Three split supports hold the 70 mm barrel of a 7 kg detector, and this is the removable half that grips it. The fixed half is 12 mm thick, ends in a flat face on the barrel's axis, measures 44 mm from the axis to its outer edge, and has M4 threads 39 mm either side of the axis. The instrument's arm tilts up to 60 degrees, so the barrel tries to slide lengthwise with 60 N, and one support may have to hold it alone. The parts live in a laboratory and are opened whenever the detector is changed; six a year.

The grip must come from the screws, so the cap may not close fully. Its 70 mm bore is centred 0.2 mm beyond the split face. When it touches the barrel, 0.2 mm remains between the halves, and the M4 screws turn that into pressure. At a friction of 0.15, 60 N needs 60 / 0.15 = 400 N of contact force in all, which is little for two M4 screws. This counts on a barrel of full size: whatever it measures under 70 mm comes off the gap, and at 69.8 mm the halves meet and the barrel can slide. So the barrel must be measured before the caps are made, and the 0.2 mm raised by whatever it lacks.

The cap is milled from 12 mm thick 6061-T6, like the fixed half. It stands 44 mm high with about 9 mm of metal over the barrel, and its shoulders slope inward above the screws.

The screw heads are sunk deep, so only 13 mm lies under them and M4 x 20 screws reach 7 mm into the fixed half. They are driven from the front, where the detector is lifted out.

The model, in CadQuery:

```python
"""Ring cap. A little less than half of the bore, so that its screws nip the detector's 70 mm tube.

The barrel's axis runs along x at y = BEAM, z = 0. The split face lies in y = BEAM, and the cap stands out from it toward -y.
"""

import cadquery as cq

BEAM = -123
RING_T = 12
RING_BORE = 70
RING_HALF = 46
RING_NOSE = 44
RING_SHOULDER = 16
RING_FLAT = 21
RING_WAIST = 44
RING_SCREW_Z = 39
RING_GRIP, RING_NIP = 13, 0.2
CLEAR = {3: 3.4, 4: 4.5, 5: 5.5, 6: 6.6, 8: 9}
SINK = {3: 6.2, 4: 8, 5: 9.5, 6: 11, 8: 14.5}

half = [(BEAM, RING_WAIST), (BEAM - RING_SHOULDER, RING_HALF), (BEAM - RING_NOSE, RING_FLAT)]
cap = (
    cq.Workplane("YZ")
    .polyline(half + [(y, -z) for y, z in half[::-1]])
    .close()
    .extrude(RING_T / 2, both=True)
)
bore = (
    cq.Workplane("YZ")
    .center(BEAM + RING_NIP, 0)
    .circle(RING_BORE / 2)
    .extrude(RING_T / 2, both=True)
)
cap = (
    cap.cut(bore)
    .copyWorkplane(cq.Workplane("XZ", origin=(0, BEAM - RING_NOSE, 0)))
    .pushPoints([(0, -RING_SCREW_Z), (0, RING_SCREW_Z)])
    .cboreHole(CLEAR[4], SINK[4], RING_NOSE - RING_GRIP)
)

result = cap
```
